Cartridge shell of a ceramic-disc valve for drinking water. Levels run along its axis from its seating shoulder, outward positive.
- Screws into a port: M15 x 1 from -7.5 to -2.8, a 16 mm seal bore outside that, a 14 mm bore inside, seat at -14.5. The port has a 16 mm collecting chamber from -12 to -7.5.
- Holds, from the seat out: a washer squeezed to 2 mm, a fixed 11 mm disc (2 mm thick, two 2.9 mm round ears centred 4.7 mm from the axis), and turning parts of 11 mm up to -3. Water leaves sideways from the disc above the fixed one.
- Guides a 9 mm stem with O-rings at 2 and 8.
- Stops a 3 mm cross pin, 14 mm long, at 16.8 after 90 degrees, with 4.8 N m.
- Passes a 19.1 mm opening; a socket wrench must reach it past the pin.
- 5.5 bar; 50,000 a year.

The seal bore, thread and disc cage must share one axis, so I turn this from brass bar in one chucking and mill the rest. CW617N is listed but holds lead, so orders must say CW724R.

The cage is 13.6 mm outside with an 11.2 mm bore for the discs. It ends at -14.3, so the shoulder seats before the cage touches. Two grooves hold the fixed disc's ears. Windows from -10.5 to -7.5 let the water out between two 8 mm posts. An O-ring groove lies just under the shoulder.

The flange is 18.95 mm, to pass the opening. Beyond it is a 15 mm hexagon, and then two lugs that leave the pin exactly a quarter turn. Lugs of 14.5 mm and a 14 mm pin both lie inside the hexagon, so a socket slides over them. The stop torque puts about 420 N on each lug, roughly 25 MPa in shear. Tightened to 15 N m, the thread holds against 4.8 N m.

CAD program (FreeCAD, mm):

```python
"""Valve housing."""

import FreeCAD as App
import Part
from FreeCAD import Vector
from math import cos, radians, sin, tan

GLAND = 1.2
SEAL_LEAD, LEAD_ANGLE = 0.45, 30  # each lead opens wider than the ring, which stands 0.3 proud
CHAMBER_D = 16
LEAD_IN = 0.4
VALVE_THREAD = 15
SEAT_AT, CAGE_AT, THREAD_AT, RELIEF_AT, LAND_AT, FLANGE_AT, HEX_AT, LUG_AT = -14.5, -14.3, -7.5, -2.8, -0.7, 9, 15, 18.5
CAGE_D, CAGE_BORE, POST_W, FLANGE_D, HEX_AF, LUG_D, FIT = 13.6, 11.2, 8, 18.95, 15, 14.5, 0.05
SEAT_WASHER_T = 2.5
SEAT_SQUEEZE = 0.5
FIXED_T = 2
MOVING_T = 2.5
DRIVE_T = 3
COLLAR_T = 1.5
THRUST_T = 0.5
EAR_D = 3
EAR_Y = 4.7
STEM_D = 9
PIN_D = 3
END_PLAY = 0.3
FIXED_AT = SEAT_AT + SEAT_WASHER_T - SEAT_SQUEEZE
MOVING_AT = FIXED_AT + FIXED_T
DRIVE_AT = MOVING_AT + MOVING_T
COLLAR_AT = DRIVE_AT + DRIVE_T
THRUST_AT = COLLAR_AT + COLLAR_T
CEILING_AT = THRUST_AT + THRUST_T
LEAD_SLOPE = tan(radians(LEAD_ANGLE))
LEAD_L = SEAL_LEAD / LEAD_SLOPE

flange, root, land = FLANGE_D / 2, CHAMBER_D / 2 - GLAND, CHAMBER_D / 2 - FIT
profile = [
    (CAGE_BORE / 2, CAGE_AT), (CAGE_D / 2, CAGE_AT), (CAGE_D / 2, THREAD_AT), (VALVE_THREAD / 2, THREAD_AT + 0.8),
    (VALVE_THREAD / 2, RELIEF_AT), (root, RELIEF_AT), (root, LAND_AT), (land, LAND_AT), (land, 0),
    (flange - LEAD_IN, 0), (flange, LEAD_IN), (flange, FLANGE_AT), (LUG_D / 2, FLANGE_AT), (LUG_D / 2, LUG_AT), (STEM_D / 2, LUG_AT),
    (STEM_D / 2, CEILING_AT + LEAD_L), (STEM_D / 2 + SEAL_LEAD, CEILING_AT), (CAGE_BORE / 2, CEILING_AT),
]
outline = Part.makePolygon([Vector(r, 0, z) for r, z in profile + profile[:1]])
body = Part.Face(outline).revolve(Vector(0, 0, 0), Vector(0, 0, 1), 360)

hex_r = HEX_AF / 2 / cos(radians(30))
corners = [Vector(hex_r * cos(radians(a)), hex_r * sin(radians(a)), FLANGE_AT) for a in range(0, 360, 60)]
hexagon = Part.Face(Part.makePolygon(corners + corners[:1])).extrude(Vector(0, 0, HEX_AT - FLANGE_AT))
hexagon = hexagon.cut(Part.makeCylinder(STEM_D / 2, HEX_AT - FLANGE_AT, Vector(0, 0, FLANGE_AT)))

# the stop pin's quarter turn leaves two lugs
lug_gaps = [
    Part.makeBox(LUG_D, LUG_D, LUG_AT - HEX_AT, Vector(x, x, HEX_AT))
    for x in (-PIN_D / 2, PIN_D / 2 - LUG_D)
]
windows = [
    Part.makeBox(CAGE_D, CAGE_D, THREAD_AT - MOVING_AT, Vector(x, -CAGE_D / 2, MOVING_AT))
    for x in (POST_W / 2, -POST_W / 2 - CAGE_D)
]
# grooves for the fixed disc's ears; the wall stays shut round the seat washer
grooves = [
    Part.makeCylinder(EAR_D / 2, MOVING_AT + END_PLAY - CAGE_AT, Vector(0, y, CAGE_AT))
    for y in (EAR_Y, -EAR_Y)
]

result = body.fuse(hexagon)
for tool in lug_gaps + windows + grooves:
    result = result.cut(tool)
result = result.removeSplitter()
Part.show(result)
```
